Closes a micro servo's gear train, bears its output and mounts it. Datum: deck z = 0, case centre, x toward the motor.

- Frame: opening 21 × 10 mm, 1.6 mm screws at (±12, 0), face at z = 0. Width limit 10.
- Case below: 19.9 × 8.5 mm; 1.0 mm holes, 1.3 deep, at (±9, -3.15).
- 1 mm thread-forming screws rise to 2.4 at (2.5, -3.15), (±9, 2.8).
- Output at (-5.4, 0): wheel 6.75 across to 6.6, collar 4.25 to 6.8, journal 3.95, horn shoulder at 7.95. A 6.95 wheel beneath reaches 2.2.
- Steel pin 0.92 at (-1, 0), top 7.5, its edge rounded 0.2. Its gear is 6.85 across to 4.0, then 3.15 to 6.6.
- Loose gear 5.16 across at (3.02, 0.83), top 2.05.
- Horn foot: 5.5 across.
- Stall loads: journal 25 N, pin tip 18 N.
- Axes within a 0.11 mm circle.
- 300,000 a year.

The cover is a bearing as well as a lid, so bore, pin seat and pegs come from one core in one ABS moulding. The journal runs in a 4.00 mm bore. The pin's tip bears over 0.57 mm: 18 / (0.92 × 0.57) = 34 MPa, near what ABS takes. A cap over it rises to 8.3 but stays 3.1 mm from the output axis, clear of the horn's foot.

The roof follows the wheels: 5.35 mm high at the motor end, and a turret to 7.8 over the output and the steel pin, 0.15 under the horn's shoulder. At 9.0 mm wide, the wall beside the 6.95 mm wheel is 0.8 thick. A post keeps the loose gear down.

One ribbed peg fixes the position. The other is flatted to 0.7 mm, so it sets only the angle and lets the length shrink. The screws form their thread in 0.8 mm pilots, 3 deep.

Ears 1.5 mm thick and 28 over all carry 1.8 mm holes for the frame's screws.

CAD program (CadQuery, mm):

```python
"""Top cover."""

import math
import cadquery as cq

CASE_L = 20.2
CASE_R = 1.1
WALL = 1.1
DRAFT, CORE_DRAFT = 1, 0.6  # on the post over gear 1; on the walls and pockets
HOLE_X = 9
HOLE_Y = 3.15
FRONT_HOLE_X = 2.5
PEG_D = 1
BACK_HOLE_Y = 2.8  # the two corner screws stand 0.35 further in than the pegs, so that the melt closes round their core pins
SCREWS = [(FRONT_HOLE_X, -HOLE_Y), (HOLE_X, BACK_HOLE_Y), (-HOLE_X, BACK_HOLE_Y)]  # from the base, through the deck, into the top cover
PEGS = [(-HOLE_X, -HOLE_Y), (HOLE_X, -HOLE_Y)]  # they set the cover on the case
PEG_RIBS = 4
BOSS_R = 1.5
SCREW_D = 1
SCREW_PILOT, PILOT_DEPTH = 0.8, 3
PIN_PRESS = 0.01
LEAD_IN = 0.15
PLAY = 0.05
END_PLAY, HEAD_ROOM = 0.05, 0.2  # at a thrust face, and where the tolerances of a stack add up
OUTPUT_X, MAIN_CENTRES = -5.4, 4.4
FIRST_CENTRES, MOTOR_CENTRES = 4.1, 3.22  # gear 1 to the centre pin, and to the motor
OUTPUT_AT, CENTRE_AT, MOTOR_AT = (OUTPUT_X, 0), (OUTPUT_X + MAIN_CENTRES, 0), (5.95, -0.5)
MESHES = [
    dict(pinion_tip=1.76, wheel_tip=5.16),
    dict(pinion_tip=2.3, wheel_tip=6.6),
    dict(pinion_tip=2.5, wheel_tip=6.95),
    dict(pinion_tip=2.83, wheel_tip=6.85),
    dict(pinion_tip=3.15, wheel_tip=6.75),
]
THRUST_H, THRUST_D = 0.1, 1.6  # the pad that bears on the end of gear 4; the post over gear 1 starts as wide
GEAR1_FACES = (1.2, 2.05)
GEAR3_FACES = (1.15, 2.2)
GEAR4_FACES = (2.4, 4)
OUTPUT_FACES = (4.2, 6.6)
GEAR4_TOP = OUTPUT_FACES[1]
JOURNAL_D = 3.95
GEAR4_BORE, GEAR4_PLAY = 0.95, 0.03  # the largest stock drill that leaves a sound rim under the pinion's teeth
CENTRE_PIN_D = GEAR4_BORE - GEAR4_PLAY
CENTRE_PIN_TOP = 7.5
KNURL_H, KNURL_R = 0.04, 0.08
COVER_L, COVER_W = CASE_L, 9  # flat-sided; wider than the case below, so that the wall beside gear 3 fills
COVER_ROOM, TURRET_ROOM, LID = GEAR4_FACES[1] + 1.5 * HEAD_ROOM, OUTPUT_FACES[1] + HEAD_ROOM - END_PLAY, 1.05
TURRET_TOP, TURRET_R = TURRET_ROOM + LID, 0.3  # it stays under the spline's shoulder, on which the horn stops
GEAR_ROOM, SIDE_ROOM = 0.2, 0.18  # round the wheels' tips; round gear 3, which comes nearest to the sides
COVER_BOSS_R, JOURNAL_LEAD_IN, SEAT_LEAD_IN = 1.25, 0.3, 0.08
PIN_CAP_D, PIN_CAP_TOP = 2.6, 8.3
COVER_PEG_D, COVER_PEG_L, SLOT_PEG_W = 0.96, 0.7, 0.7
EAR_SPAN, EAR_W, EAR_T, EAR_R, EAR_HOLES, EAR_HOLE_D = 28, 6, 1.5, 1.5, 24, 1.8
SLOPE, CORE_SLOPE = (math.tan(math.radians(angle)) for angle in (DRAFT, CORE_DRAFT))


def polar(radius, degrees, centre=(0, 0)):
    return (centre[0] + radius * math.cos(math.radians(degrees)), centre[1] + radius * math.sin(math.radians(degrees)))


def bearing(a, b):
    return math.degrees(math.atan2(b[1] - a[1], b[0] - a[0]))


def first_gear_place():
    """Gear 1 stands behind the line from the centre pin to the motor, at its centre distance from both."""
    span = math.dist(CENTRE_AT, MOTOR_AT)
    swing = math.acos((FIRST_CENTRES**2 + span**2 - MOTOR_CENTRES**2) / (2 * FIRST_CENTRES * span))
    return polar(FIRST_CENTRES, bearing(CENTRE_AT, MOTOR_AT) + math.degrees(swing), CENTRE_AT)


FIRST_AT = first_gear_place()
GEAR1_POCKET = (FIRST_AT, MESHES[0]["wheel_tip"] / 2 + GEAR_ROOM, GEAR1_FACES[1], COVER_ROOM)
GEAR4_POCKET = (CENTRE_AT, MESHES[3]["wheel_tip"] / 2 + GEAR_ROOM, GEAR4_FACES[1], COVER_ROOM)
TURRET_POCKETS = [
    (OUTPUT_AT, MESHES[2]["wheel_tip"] / 2 + SIDE_ROOM, GEAR3_FACES[1], TURRET_ROOM),
    (CENTRE_AT, MESHES[4]["pinion_tip"] / 2 + GEAR_ROOM, GEAR4_TOP, TURRET_ROOM),
]


def rounded(length, width, radius):
    return cq.Sketch().rect(length, width).vertices().fillet(radius).reset()


def cylinder(at, z, d, height):
    return cq.Workplane("XY", origin=(*at, z)).circle(d / 2).extrude(height)


def cone(at, z, foot, height, slope):
    """An upright cone that narrows by the slope as it rises from z."""
    return cq.Workplane(obj=cq.Solid.makeCone(foot, foot - slope * height, height, cq.Vector(*at, z), cq.Vector(0, 0, 1)))


def lead_in(at, z, d, size=LEAD_IN):
    """The chamfer at the mouth of a hole that runs up from z."""
    return cone(at, z, d / 2 + size, size, 1)


def drums(pockets, more=0.0, edge_r=0.0):
    """A drafted drum for each pocket, and so much more to the side and above."""
    part = cq.Workplane("XY")
    for at, radius, face, ceiling in pockets:
        drum = cone(at, 0, radius + more + CORE_SLOPE * face, ceiling + more, CORE_SLOPE)
        if edge_r:
            drum = drum.edges(">Z").fillet(edge_r)
        part = part.union(drum)
    return part


# Origin on the deck
ears = rounded(EAR_SPAN, EAR_W, EAR_R).push([(-EAR_HOLES / 2, 0), (EAR_HOLES / 2, 0)]).circle(EAR_HOLE_D / 2, mode="s").reset()
cover = (
    cq.Workplane("XY")
    .box(COVER_L, COVER_W, COVER_ROOM + LID, centered=(True, True, False))
    .union(drums(TURRET_POCKETS, LID, TURRET_R))
    .intersect(cq.Workplane("XY").placeSketch(rounded(COVER_L, COVER_W, CASE_R)).extrude(TURRET_TOP, taper=CORE_DRAFT))
    .union(cq.Workplane("XY").placeSketch(ears).extrude(EAR_T))
)

# Room for the wheels, less a boss for each screw; the post that keeps gear 1 down is cut back by gear 4's pocket
room = (
    cq.Workplane("XY")
    .placeSketch(rounded(COVER_L - 2 * WALL, COVER_W - 2 * WALL, CASE_R + BOSS_R))
    .extrude(COVER_ROOM, taper=CORE_DRAFT)
)
for at in SCREWS:
    room = room.cut(cone(at, 0, COVER_BOSS_R, COVER_ROOM, -CORE_SLOPE))
post_end = GEAR1_FACES[1] + HEAD_ROOM - END_PLAY
post_l = COVER_ROOM - post_end
cover = (
    cover.cut(room)
    .cut(drums([GEAR1_POCKET]))
    .union(cone(FIRST_AT, post_end, THRUST_D / 2 - SLOPE * post_l, post_l, -SLOPE))
    .cut(drums([GEAR4_POCKET, *TURRET_POCKETS]))
)

# Bearing of the output, and the centre pin's seat in the full thickness of the lid
seat = TURRET_ROOM - THRUST_H
cover = (
    cover.cut(cylinder(OUTPUT_AT, TURRET_ROOM, JOURNAL_D + PLAY, LID))
    .cut(lead_in(OUTPUT_AT, TURRET_ROOM, JOURNAL_D + PLAY, JOURNAL_LEAD_IN))
    .union(cylinder(CENTRE_AT, TURRET_TOP, PIN_CAP_D, PIN_CAP_TOP - TURRET_TOP).edges(">Z").fillet(TURRET_R))
    .union(cylinder(CENTRE_AT, seat, THRUST_D, THRUST_H))
    .cut(cylinder(CENTRE_AT, seat, CENTRE_PIN_D + PIN_PRESS, CENTRE_PIN_TOP + HEAD_ROOM - seat))
    .cut(lead_in(CENTRE_AT, seat, CENTRE_PIN_D + PIN_PRESS, SEAT_LEAD_IN))
)

# The ribbed peg by the output sets it on the deck without play. The far one only clocks it: its flats leave the length free to shrink.
ribs = (
    cq.Workplane("XY")
    .polarArray(COVER_PEG_D / 2 + KNURL_H - KNURL_R, 0, 360, PEG_RIBS)
    .polygon(4, 2 * KNURL_R)
    .extrude(2 * LEAD_IN - COVER_PEG_L)
)
peg = cq.Workplane("XY").circle(COVER_PEG_D / 2).extrude(-COVER_PEG_L).edges("<Z").chamfer(LEAD_IN).union(ribs)
slot_peg = peg.intersect(cq.Workplane("XY").box(SLOT_PEG_W, 2 * PEG_D, 4 * COVER_PEG_L))
cover = cover.union(peg.translate((*PEGS[0], 0))).union(slot_peg.translate((*PEGS[1], 0)))

# The three screws draw it down
for at in SCREWS:
    cover = cover.cut(cylinder(at, 0, SCREW_PILOT, PILOT_DEPTH)).cut(lead_in(at, 0, SCREW_PILOT, (SCREW_D - SCREW_PILOT) / 2))

result = cover
```
